Each wheel of a rail cart runs in a welded steel housing. This part is a side wall of that housing and carries one of the wheel's two bearings.

Datum: the wheel's axis.

- Bearing: a square flange unit, 108 mm wide, on the outer face, with four M10 bolts on an 83 mm square. It can't be reached from inside.
- The wheel, 200 mm in diameter, is already pressed on its shaft when it enters the housing from below. The shaft's largest diameter here is 50 mm.
- A top plate, 250 mm long, is welded on 109 mm above the axis. End walls, 12.7 mm thick, close the housing flush with the top plate's ends.
- The rail's top lies 100 mm below the axis.
- Load: 5.6 kN upward, acting 23 mm outside the wall's middle, and 1.4 kN sideways along the axis.
- Dusty halls, some water.
- 240 a year.

The shaft has to arrive from below with its wheel on, so a round bearing hole won't do. A gate 56 mm wide runs from the lower edge up to the axis and ends in a half circle. It passes the 50 mm shaft with 3 mm on each side, and the bearing's flange bridges it afterwards.

The wall is laser cut from 9.5 mm S235. The bearing bolts go into M10 threads in the plate, more than six turns deep, since no nut can be held inside.

It is 250 mm long to match the top plate. It ends 87 mm below the axis, 13 mm above the rail.

Bending is greatest at the top weld: 1.4 kN × 109 mm plus 5.6 kN × 23 mm is 281 N m. Over 3,780 mm³ that gives 74 MPa, even if the end walls gave no help.

CAD program (CadQuery, mm):

```python
"""Cheek."""

import cadquery as cq

T_PLATE = 9.53
HOUSE_L = 250
HOUSE_BELOW = 87
HOUSE_ABOVE = 109
BRG_PITCH = 83
BRG_BOLTS = [(x, y) for x in (-BRG_PITCH / 2, BRG_PITCH / 2) for y in (-BRG_PITCH / 2, BRG_PITCH / 2)]
AXLE_GATE = 56

result = (
    cq.Workplane("XY")
    .moveTo(0, (HOUSE_ABOVE - HOUSE_BELOW) / 2)
    .rect(HOUSE_L, HOUSE_BELOW + HOUSE_ABOVE)
    .extrude(T_PLATE)
    .faces(">Z")
    .workplane(origin=(0, 0, 0))
    .pushPoints([(0, -HOUSE_BELOW)])
    .slot2D(2 * HOUSE_BELOW + AXLE_GATE, AXLE_GATE, 90)  # the wheel goes in from below, ready pressed on its shaft
    .cutThruAll()
    .pushPoints(BRG_BOLTS)
    .hole(10)
)
```
